Rows of bright LEDs shine down through an opening in a machine's ceiling sheet, and a camera beside them must not see single points of light. A translucent cover is needed under each of two openings. From the ceiling's centreline (x) and the opening's middle (y), the opening spans x 97 to 460 and y -205.5 to 205.5 mm. M4 threads lie at x 85, 214, 343 and 472 on both lines y ±217.5, and at x 472 also on y ±72.5. A camera strip ends at x 69. The LEDs are 54 mm above, and the cover may warm by 30 K. The yearly number is 240.

The cover must scatter light and carry its own small weight. Opal acrylic does both, and laser cutting leaves a clean edge without a tool.

The sheet is 2 mm thick and covers x 70 to 490 and y ±233. It laps the opening by at least 27 mm on every side, so little bare light escapes, and leaves 1 mm to the camera strip. At 2 mm it weighs under 0.5 kg. Its inner edge has no screws over 435 mm and may sag there by about 4 mm, which is to be tested.

Ten holes match the threads. They are 5.5 mm for M4 screws, because acrylic grows more than steel: over the 582 mm between opposite corner screws, 30 K gives 582 x 58e-6 x 30 = 1.01 mm, or 0.51 mm at each end. A 5 mm hole has only 0.5 mm of room all round the screw, so the corner holes would miss by 0.01 mm and leave nothing for errors of placing. At 5.5 mm there is 0.75 mm of room, which leaves 0.24 mm for those errors, and a 7.6 mm button head still covers the hole. The hole centres stay at least 15 mm from the edges, and the corners are rounded to 3 mm against cracking.

The model, in OpenSCAD:

```openscad
// Diffuser. Covers the opening and reaches past the screws on every side.

$fn = 96;
eps = 0.01;

LIGHT_X = [for (k = [0:3]) 85 + 129 * k];
LIGHT_Y = [for (k = [0:3]) 152 + 145 * k];
LIGHT_MID = (LIGHT_Y[0] + LIGHT_Y[3]) / 2;
DIFFUSER_SCREWS = [
    for (x = LIGHT_X, y = LIGHT_Y)
        if (x == LIGHT_X[3] || y == LIGHT_Y[0] || y == LIGHT_Y[3])
            [x, y - LIGHT_MID]
];
DIFFUSER_X = [70, 490];
DIFFUSER_L = 466;
DIFFUSER_T = 2;
CORNER_R = 3;
SCREW_D = 5.5;  // for M4, with room for the sheet to grow

module rect(a0, a1, b0, b1, radius) {
    offset(r = radius)
        offset(delta = -radius)
            translate([a0, b0])
                square([a1 - a0, b1 - b0]);
}

module holes(points, d, depth) {
    for (p = points)
        translate([p[0], p[1], -depth - eps])
            cylinder(d = d, h = depth + 2 * eps);
}

difference() {
    translate([0, 0, -DIFFUSER_T])
        linear_extrude(height = DIFFUSER_T)
            rect(DIFFUSER_X[0], DIFFUSER_X[1], -DIFFUSER_L / 2, DIFFUSER_L / 2, CORNER_R);
    holes(DIFFUSER_SCREWS, SCREW_D, DIFFUSER_T);
}
```
